- Clamps a filter cartridge by hand through a retaining plate, and carries a relief valve above that plate. Datum: the plate's upper face.
- Plate: 9 thick, bore 22, held captive by a DIN 471 circlip (22 x 1.2). An O-ring, 18 x 2.5, seals the bore.
- Stud: M12, ending 5 above the datum, give or take 5 with cartridge length. It pulls 3 kN.
- Valve disc: bore 29, slides between 2 and 12 above the datum.
- Spring cap: bore 29, upper face 58 above the datum, pushed up by as much as 402 N.
- A grooved pin, 10 x 120, is the handle.
- No gas may pass along the thread. A cover lies 89 above the datum.
- Oil mist, 5 to 80 C. 600 a year.

One turned part can do all these jobs, because every interface but the pin's hole is round and on one axis. It comes from 35 mm bar in free-cutting steel.

The 28 mm shank makes the shoulder that presses the plate, and guides the disc and spring cap with 0.5 clearance a side. The head starts 58 up, which fixes the spring's length. It is 35 across and 18 high, cross-drilled 10 for the pin.

The foot is 21.9 across and 14 long. Its O-ring groove is 18 at the bottom, so a 2.5 cord is squeezed 20% in the 22 bore. A 1.3 wide groove below the plate takes the circlip.

The M12 thread is blind, 28 deep, so gas has no way through. The stud reaches 19 into the nut, and still 14 with a cartridge 5 too long.

CAD program (OpenSCAD, mm):

```openscad
// Spacer nut. A blind hand nut: its shoulder clamps the retaining plate, its shank guides the relief disc and its head sets the spring.

$fn = 96;
eps = 0.01;

LIGHT_T = 5;
HEAVY_T = 10;
EDGE = 0.5;
SEAT_Z = 36;
CARTRIDGE_L = 270;
RING_FITTED = 6.5;
SEAT_TOP = SEAT_Z + HEAVY_T;
CARTRIDGE_Z = SEAT_TOP + RING_FITTED;
CARTRIDGE_TOP = CARTRIDGE_Z + CARTRIDGE_L;
STUD_D = 12;
RETAINER_T = 9;
RETAINER_BORE = 22;
RETAINER_Z = CARTRIDGE_TOP + RING_FITTED;
VALVE_Z = RETAINER_Z + RETAINER_T;
SPACER_D = 28;
HEAD_D = 35;
HEAD_L = 18;
FOOT_D = RETAINER_BORE - 0.1;
FOOT_L = 14;
NUT_MOUTH = 15;
NUT_CORE = 10.2;
NUT_THREAD_L = 28;
NUT_DRILLED = 34;  // blind, so that nothing leaks along the thread
NUT_RING_BORE = 18;
NUT_GROOVE_W = 3.3;
NUT_RING_AT = -5;
CLIP_BORE = 21;
CLIP_GROOVE_W = 1.3;
CLIP_PLAY = 0.4;
CLIP_AT = -RETAINER_T - CLIP_PLAY - CLIP_GROOVE_W;
TOMMY_D = 10;
FACING_T = 3;
REBATE = 1;
SPRING_L = 47;
SPRING_CAP_T = 4;
DISC_Z = VALVE_Z + FACING_T - REBATE;
SPRING_Z = DISC_Z + LIGHT_T;
SPRING_CAP_Z = SPRING_Z + SPRING_L;
HEAD_AT = SPRING_CAP_Z + SPRING_CAP_T - VALVE_Z;
TOMMY_AT = HEAD_AT + HEAD_L / 2;

// A ring or tube standing on z = 0.
module ring(outside, bore, height) {
    linear_extrude(height)
        difference() {
            circle(d = outside);
            circle(d = bore);
        }
}

// Foot, shank and head, with both end edges chamfered.
module body() {
    rotate_extrude()
        polygon([
            [0, -FOOT_L],
            [FOOT_D / 2 - EDGE, -FOOT_L],
            [FOOT_D / 2, -FOOT_L + EDGE],
            [FOOT_D / 2, 0],
            [SPACER_D / 2, 0],
            [SPACER_D / 2, HEAD_AT],
            [HEAD_D / 2, HEAD_AT],
            [HEAD_D / 2, HEAD_AT + HEAD_L - EDGE],
            [HEAD_D / 2 - EDGE, HEAD_AT + HEAD_L],
            [0, HEAD_AT + HEAD_L]
        ]);
}

// Blind threaded hole with a 90 degree countersunk mouth.
module stud_hole() {
    translate([0, 0, -FOOT_L - eps]) {
        cylinder(d = STUD_D, h = NUT_THREAD_L + eps);
        cylinder(r1 = NUT_MOUTH / 2 + eps, r2 = 0, h = NUT_MOUTH / 2 + eps);
        cylinder(d = NUT_CORE, h = NUT_DRILLED + eps);
    }
}

difference() {
    body();
    translate([0, 0, NUT_RING_AT - NUT_GROOVE_W / 2])
        ring(SPACER_D, NUT_RING_BORE, NUT_GROOVE_W);
    translate([0, 0, CLIP_AT])
        ring(SPACER_D, CLIP_BORE, CLIP_GROOVE_W);
    stud_hole();
    translate([0, 0, TOMMY_AT])
        rotate([0, 90, 0])
            cylinder(d = TOMMY_D, h = HEAD_D + 2, center = true);
}
```
